- Takes the drive from a small servo's motor to its first wheel.
- Zero is the motor's front face. The shaft is 1.5 mm, with a flat 0.55 mm from its axis between z 2.7 and its end at z 4.9.
- The wheel has 51 teeth, module 0.3, 20° pressure angle and profile shift -0.5. Its axis is 9 mm away, and its teeth lie between z 3.3 and 4.3.
- The motor goes in with this part already fitted, through a 4 mm hole.
- 19 mN m at stall; 24,400 rpm unloaded; greased.
- 2,000 a year.

Centres of 9 mm at module 0.3 make 60 teeth in all, so the pinion has 9. Nine plain teeth would be undercut; a shift of +0.5 prevents that and matches the wheel's -0.5.

The outside diameter is 3.54 mm, which passes the 4 mm hole with 0.23 mm a side. The length of 2.2 mm uses the whole flat and overlaps the wheel by 0.6 mm at each face, so the motor's axial position isn't critical.

Under the tooth roots, 2.25 mm across, the round part of the bore leaves only 0.36 mm of wall. A press fit would stretch that thin ring. I broach a D-shaped hole with 0.015 mm of room all round for retaining compound, and the flat backs up the bond. The blank is turned and hobbed from 420 stainless, then hardened, because each of its teeth meets the wheel over five times as often as a wheel tooth does.

The model, in build123d:

```python
"""Motor pinion. Its end toward the motor is z = 0 here, 2.7 mm above the motor's front face."""

import math
from build123d import *

MOTOR_PINION = (0.3, 9, 0.5, 3.54)
PRESSURE_ANGLE = 20
BACKLASH = {0.3: 0.02, 0.4: 0.01, 0.5: 0.01}  # off each tooth, by module
MOTOR_PINION_L = 2.2
MOTOR_SHAFT = 1.5
SHAFT_FLAT, SHAFT_PLAY = 0.55, 0.03  # the flat's distance from the axis, and room for retaining compound


def polar(r, angle):
    return r * math.cos(angle), r * math.sin(angle)


def flank(gear, tip=None):
    """(radius, half angle of the tooth) along an involute flank, from the root or base circle to the tip."""
    module, teeth, shift, outside = gear
    a = math.radians(PRESSURE_ANGLE)
    base, root = module * teeth / 2 * math.cos(a), module * (teeth / 2 - 1.25 + shift)
    half = (math.pi / 2 + 2 * shift * math.tan(a) - BACKLASH[module] / module) / teeth + math.tan(a) - a
    t0, t1 = (math.sqrt((r / base) ** 2 - 1) for r in (max(base, root), (tip or outside) / 2))
    rolls = [t0 + (t1 - t0) * k for k in (0, 0.4, 0.62, 0.82, 1)]
    return root, [(base * math.hypot(1, t), half - t + math.atan(t)) for t in rolls]


def gear_outline(gear):
    """All teeth of a gear, one of them on +x."""
    root, side = flank(gear)
    step, foot = 2 * math.pi / gear[1], side[0][1]
    rising, falling = ([polar(r, way * a) for r, a in side] for way in (-1, 1))
    with BuildLine(mode=Mode.PRIVATE) as tooth:
        Spline(*rising)
        ThreePointArc(rising[-1], (side[-1][0], 0), falling[-1])
        Spline(*falling)
        if side[0][0] > root + 1e-6:
            Line(polar(root, -foot), rising[0])
            Line(falling[0], polar(root, foot))
        ThreePointArc(polar(root, foot), polar(root, step / 2), polar(root, step - foot))
    with BuildSketch() as s:
        add(Face(Wire([edge.rotate(Axis.Z, math.degrees(k * step)) for k in range(gear[1]) for edge in tooth.edges()])))
    return s.sketch


def shaft_socket():
    with BuildSketch() as s:
        Circle((MOTOR_SHAFT + SHAFT_PLAY) / 2)
        with Locations((SHAFT_FLAT + SHAFT_PLAY / 2, 0)):
            Rectangle(MOTOR_SHAFT, MOTOR_SHAFT, align=(Align.MIN, Align.CENTER), mode=Mode.SUBTRACT)
    return s.sketch


with BuildPart() as pinion:
    extrude(gear_outline(MOTOR_PINION), MOTOR_PINION_L, dir=(0, 0, 1))
    extrude(shaft_socket(), MOTOR_PINION_L, dir=(0, 0, 1), mode=Mode.SUBTRACT)

result = pinion.part
```
